Design the member that spans the welded base of a hanging fogger, between 25 mm square bars whose facing sides are 400 apart. Two of them close one side of the base, at the bottom and the top. The other two lie side by side at the top with 80 between them, and a 6 mm plate welded into that gap carries the pivot of the turning head. The worst load on one of these is about 1.6 kN down at mid-span, when somebody leans on the head. A 1 mm deck is welded on top. The air is wet and carries pesticide. Yearly need: 400.

One piece can serve all four places if it suits the loaded pair. I use 304 square tube, 25 × 25 × 1.2, so its faces line up with the neighbouring bars and the deck lies flat across them.

As a beam with free ends, 1.6 kN × 400 / 4 gives 160 N m. On about 764 mm³ at the drilled underside that is some 209 MPa, barely under the 210 MPa proof stress of 304. The welded ends hold back part of that moment, so the real figure is lower.

The tube is sawn square to 400 and butts between its neighbours without notching. Both ends are closed by welding, so a 3 mm hole in the middle of the underside vents the tube; I have counted it in the section above. After welding, the whole base is passivated.

The model, in OpenSCAD:

```openscad
// Cross bar.

$fn = 96;
eps = 0.01;

BASE = 450;
BAR = 25;
BAR_WALL = 1.2;
BAR_R = 2;

CROSS_BAR_L = BASE - 2 * BAR;
VENT_D = 3;
VENT_DEPTH = 3;

module rounded_rect(w, h, r) {
    offset(r = r)
        square([w - 2 * r, h - 2 * r], center = true);
}

// A length of rectangular tube along y.
module box_tube(w, h, wall, r, length) {
    rotate([90, 0, 0])
        linear_extrude(height = length, center = true)
            difference() {
                rounded_rect(w, h, r);
                rounded_rect(w - 2 * wall, h - 2 * wall, r - wall);
            }
}

difference() {
    box_tube(BAR, BAR, BAR_WALL, BAR_R, CROSS_BAR_L);

    // vent
    translate([0, 0, -BAR / 2 - eps])
        cylinder(d = VENT_D, h = VENT_DEPTH + eps);
}
```
